Job: close the cable opening at the rear of a welding robot's iron base and carry all its connections. 1,500 a year.

Datum: the opening's centre, seen from inside, right and up positive, in mm.

- Base: flat face 248 × 108, opening 208 × 68, M5 threads at (±112, ±42) and (0, ±42).
- Motor socket at (-74, 0): Ø45 body, 57 square flange, four M4 on a 44.5 square.
- Signal socket at (0, 4): Ø30 body, 39.5 square flange, four M3 on a 29.4 square.
- Gas nipple M12 at (-30, -24); M5 earth screw at (24, -26).
- Battery board centred at (68, 0), on four press-in standoffs with Ø4.2 shanks, on a 53 square.

People pull on the cables and unplug them often. The plate comes out with everything on it when the cells are changed. Leads crowd the space behind.

Everything here is a hole in a flat plate, so it is laser-cut from 3 mm DC01 sheet and painted, with the earth screw's seat left bare.

The outline is 240 × 98 mm with 5 mm corners. That covers the opening by 15 mm or more all round and stays 4 to 5 mm inside the base's face.

The sockets' screws go into threads in the plate itself. Loose nuts would have to be held among the leads. In 3 mm of steel an M4 has about four turns and an M3 six, enough for a flange that only resists cable pull.

The bodies pass through Ø45.6 and Ø30.6 holes, 0.6 mm wider than they are, so the flange screws settle the position. The gas nipple gets Ø12.6. Its nut, 18 mm across flats, must be held with a flat facing down while the nipple is tightened: it then clears the opening's lower edge by 1 mm. A corner facing down would reach up to 0.4 mm past that edge and keep the plate off its seat. The six fixing holes and the earth hole are Ø5.5. The standoffs' four holes are reamed to Ø4.2, as a press fit needs a truer hole than the laser leaves.

CAD program (OpenSCAD, mm):

```openscad
// Connector plate, seen from inside: X right, Y up. The opening's centre is at (0, 54), and Z = 0 is the outer face.

$fn = 96;

CLEARANCE = 5.5;  // M5
INLET_WIDTH = 248;
INLET_PLATE = 3;
INLET_MIDDLE = 54;
INLET_WINDOW = INLET_WIDTH / 2 - 20;
INLET_HEIGHT = 98;
CORNER = 5;

INLET_SCREWS = [for (x = [-INLET_WINDOW - 8, 0, INLET_WINDOW + 8], y = [-42, 42]) [x, INLET_MIDDLE + y]];

// A keyed circular connector on a square flange, which four screws clock.
MOTOR_AT = [-74, INLET_MIDDLE];
MOTOR_SCREW = 4;
MOTOR_HOLES = 44.5;
MOTOR_REAR = 45;

SIGNAL_AT = [0, INLET_MIDDLE + 4];
SIGNAL_SCREW = 3;
SIGNAL_HOLES = 29.4;
SIGNAL_REAR = 30;

GAS_SPOT = [-30, 30];
GAS_HOLE = 12.6;
BOARD_AT = [68, INLET_MIDDLE];
BOARD = 62;
STANDOFF = 4.2;
EARTH_SPOT = [24, 28];

// The corners of a square of this size around a point.
function corners(size, at) = [for (x = [-1, 1], y = [-1, 1]) at + [x, y] * size / 2];

module holes(d, spots) {
    for (at = spots)
        translate(at) circle(d = d);
}

module blank() {
    translate([0, INLET_MIDDLE])
        offset(r = CORNER)
            square([INLET_WIDTH - 8 - 2 * CORNER, INLET_HEIGHT - 2 * CORNER], center = true);
}

linear_extrude(INLET_PLATE)
    difference() {
        blank();
        holes(CLEARANCE, concat(INLET_SCREWS, [EARTH_SPOT]));
        holes(MOTOR_REAR + 0.6, [MOTOR_AT]);
        holes(SIGNAL_REAR + 0.6, [SIGNAL_AT]);
        holes(GAS_HOLE, [GAS_SPOT]);
        holes(STANDOFF, corners(BOARD - 9, BOARD_AT));
        // socket threads
        holes(MOTOR_SCREW, corners(MOTOR_HOLES, MOTOR_AT));
        holes(SIGNAL_SCREW, corners(SIGNAL_HOLES, SIGNAL_AT));
    }
```
